- Job: carry a C-mount camera on top of a focusing adapter, and close a spring-loaded washer stack beneath.
- Datum: the camera's front face; minus is away from the camera.
- Camera: 1-32 UN female thread accepting 4 mm, 30 mm front ring, 0.5 kg. Tightened to 0.6 N m, at worst 1 N m.
- Fixed sleeve below: end face at −2.0, M33 × 0.75 male thread down to −6.8, then a chamfered 34.4 mm journal, full size from −8.7 down.
- Washer stack round the journal: 42 mm across, top to be held at −9.6 against 34 N.
- Turning ring outside it: top face at −6.7, 51 mm outside, 48 mm recess. It must not rub.
- The light beam is up to 13.1 mm across at −2.0 and narrows toward the camera. Stray light matters.
- Indoors, wiped with ethanol; 2,000 a year.

The camera's squareness depends on thread and shoulder agreeing, so both are turned in one chucking from aluminium bar. The underside follows in a second, and the piece is black anodised.

- The male thread is 4 mm long, with a 1.2 mm relief at its root so that the camera seats flat. The 36 mm shoulder is wider than the 30 mm front ring all round.
- The roof is 2 mm thick and seats on the sleeve's end, which sets the camera's height.
- Inside, an M33 × 0.75 thread with a weak threadlocker holds the cap; without the locker, unscrewing the camera could unscrew the cap instead and let the stack go. A 34.5 mm socket centres the cap on the journal with 0.1 mm play.
- The 47.5 mm hub ends at −9.6, where it holds the stack. It reaches 2.9 mm into the ring's recess with 0.25 mm a side, as a dust trap.
- The rim is 51 mm across to match the ring and clears its top by 0.4 mm.
- The 13.5 mm bore clears the beam by 0.2 mm a side.

The model, in FreeCAD:

```python
"""Cap."""

import FreeCAD as App
import Part
from FreeCAD import Vector

EDGE = 0.2  # broken edges
LEAD_IN = 0.5  # chamfer at the start of the camera thread
FLANGE_D = 47.5
BODY_H = 36
CAP_THREAD = 33
RELIEF_W = 1.2
CAP_RELIEF_D = 33.3
SHOULDER_Z, SHOULDER_D = 38, 36
C_THREAD = 25.4
C_LENGTH = 4
C_RELIEF_D, C_RELIEF_W = 24.2, 1.2
CAP_BORE = 13.5
BARREL_D, CONE_H, RIM_H = 51, 5, 1.3
HUB_H, SOCKET_H = 3.3, 1.9  # the hub reaches into the ring, has a socket for the journal, and closes the friction stack
RIM_UNDER = -CONE_H - RIM_H
HUB_FACE = RIM_UNDER - HUB_H
HUB_FLOOR = HUB_FACE + SOCKET_H
CEILING = BODY_H - SHOULDER_Z
RING_BORE = 34.5
CAP_OUTSIDE = [(C_THREAD - 2 * LEAD_IN, C_LENGTH), (C_THREAD, C_LENGTH - LEAD_IN), (C_THREAD, 0), (SHOULDER_D, 0), (BARREL_D, -CONE_H)]
CAP_HUB = [(BARREL_D, RIM_UNDER + EDGE), (BARREL_D - 2 * EDGE, RIM_UNDER), (FLANGE_D, RIM_UNDER), (FLANGE_D, HUB_FACE + EDGE), (FLANGE_D - 2 * EDGE, HUB_FACE)]
CAP_SOCKET = [(RING_BORE + 2 * EDGE, HUB_FACE), (RING_BORE, HUB_FACE + EDGE), (RING_BORE, HUB_FLOOR), (CAP_THREAD + 2 * EDGE, HUB_FLOOR)]
CAP_POCKET = [(CAP_THREAD, HUB_FLOOR + EDGE), (CAP_THREAD, CEILING), (CAP_BORE + 2 * EDGE, CEILING), (CAP_BORE, CEILING + EDGE)]
CAP_MOUTH = [(CAP_BORE, C_LENGTH - EDGE), (CAP_BORE + 2 * EDGE, C_LENGTH)]


def section(profile):
    """The half section of a turned shape, ready to revolve about Z."""
    points = [Vector(d / 2, 0, z) for d, z in profile]
    return Part.Face(Part.makePolygon(points + points[:1]))


def band(d1, d2, z, width):
    """The half section of a groove between two diameters, from z upward."""
    return section([(d1, z), (d2, z), (d2, z + width), (d1, z + width)])


def turn(half):
    """The solid of a half section, turned about Z."""
    return Part.makeSolid(half.revolve(Vector(0, 0, 0), Vector(0, 0, 1), 360))


cap = turn(section(CAP_OUTSIDE + CAP_HUB + CAP_SOCKET + CAP_POCKET + CAP_MOUTH))
cap = cap.cut(turn(band(C_RELIEF_D, C_THREAD, 0, C_RELIEF_W)))
cap = cap.cut(turn(band(CAP_THREAD, CAP_RELIEF_D, CEILING - RELIEF_W, RELIEF_W)))

result = cap.removeSplitter()
Part.show(result)
```
